On a satellite built once, this part roofs the lidar bay and braces the radar deck sideways, taking about 5 kN at launch. Datum is the centreline and the rear deck's face; the radar deck is 1,080 forward. Bay walls, 10 thick at x ±505 and 1,070 long, have M6 threads from 35 to 1,035 every 100. Cleats on both decks have seven M6 each at 56 pitch, centred on x ±240, at 27 and 1,053. Two star-tracker supports, 12 thick at x −60 and 85, rise through from 95 to 215 and must not be touched. A 50 mm cable way is at (−120, 170). M4 screws enter from above at (±330, 566) for a hood and at (−130, 915), (410, 915), (410, 625) and (20, 625) for a radiator.

To brace the radar deck, the roof has to work as a shear panel, so it is one solid plate rather than a frame with a thin cover. At 4 mm thick and over 1,000 wide, 5 kN gives little more than 1 MPa of shear. The turning moment, 5 kN over 1,070, goes into the two side rows as 5.3 kN each, or 480 N for each of eleven M6.

Slots 18 wide leave 3 all round the tracker supports, so the roof cannot push the trackers out of line. Hood and radiator screws thread straight into the plate, which saves nuts that nobody could reach once the bay is closed.

The plate tapers from 1,360 wide at the rear to 1,040 at the front and stops 10 short of the radar deck. It is laser-cut from 6061, with the small and tapped holes drilled in a jig, and painted white.

CAD program (CadQuery, mm):

```python
"""Bay roof. Its underside is z = 0; y = 0 lies 1,250 behind the rear deck's face, and forward is -y."""

import cadquery as cq

CLEARANCE = {3: 3.4, 4: 4.5, 5: 5.5, 6: 6.6, 8: 9, 10: 11}
CABLE_WAY = 50
BUS_L = 1250
CHEEK_T = 12
BAY_HALF, BAY_WALL, BAY_FRONT, BAY_SKIN = 500, 10, -2320, 4
CLEAT_X = 240
CLEAT_BOLT = 27
TRACKER_WAY = (-120, -1420)
TRACKER_CHEEK_XS = (-60, 85)
TRACKER_CHEEK_YS = (-1465, -1345)
RADAR_DECK_Y = -2330


def both(size):
    return -size, size


RADIATOR_POSTS = [(-130, -2165), (410, -2165), (410, -1875), (20, -1875)]

BAY_YS = range(-1285, BAY_FRONT, -100)
ROOF_SCREWS = [(x, y) for x in both(BAY_HALF + BAY_WALL / 2) for y in BAY_YS]
SKIN_XS = [56 * k for k in range(-3, 4)]
SKIN_SCREWS = [
    (x + dx, y)
    for y in (-BUS_L - CLEAT_BOLT, RADAR_DECK_Y + CLEAT_BOLT)
    for x in both(CLEAT_X)
    for dx in SKIN_XS
]
HOOD_SCREWS = [(x, -1816) for x in both(330)]


def mirrored(half):
    """A whole outline from its right half."""
    return [*half, *[(-x, y) for x, y in reversed(half)]]


cheek_slots = (
    cq.Workplane("XY")
    .pushPoints([(x, sum(TRACKER_CHEEK_YS) / 2) for x in TRACKER_CHEEK_XS])
    .rect(CHEEK_T + 6, TRACKER_CHEEK_YS[1] - TRACKER_CHEEK_YS[0] + 6)
    .extrude(BAY_SKIN)
    .edges("|Z")
    .fillet(3)
)

roof = (
    cq.Workplane("XY")
    .polyline(mirrored([(520, BAY_FRONT), (680, -BUS_L)]))
    .close()
    .extrude(BAY_SKIN)
    .cut(cheek_slots)
    .faces(">Z")
    .workplane(origin=(0, 0, BAY_SKIN))
    .pushPoints([TRACKER_WAY])
    .hole(CABLE_WAY)
    .pushPoints(ROOF_SCREWS + SKIN_SCREWS)
    .hole(CLEARANCE[6])
    .pushPoints(HOOD_SCREWS + RADIATOR_POSTS)
    .hole(4)
)

result = roof
```
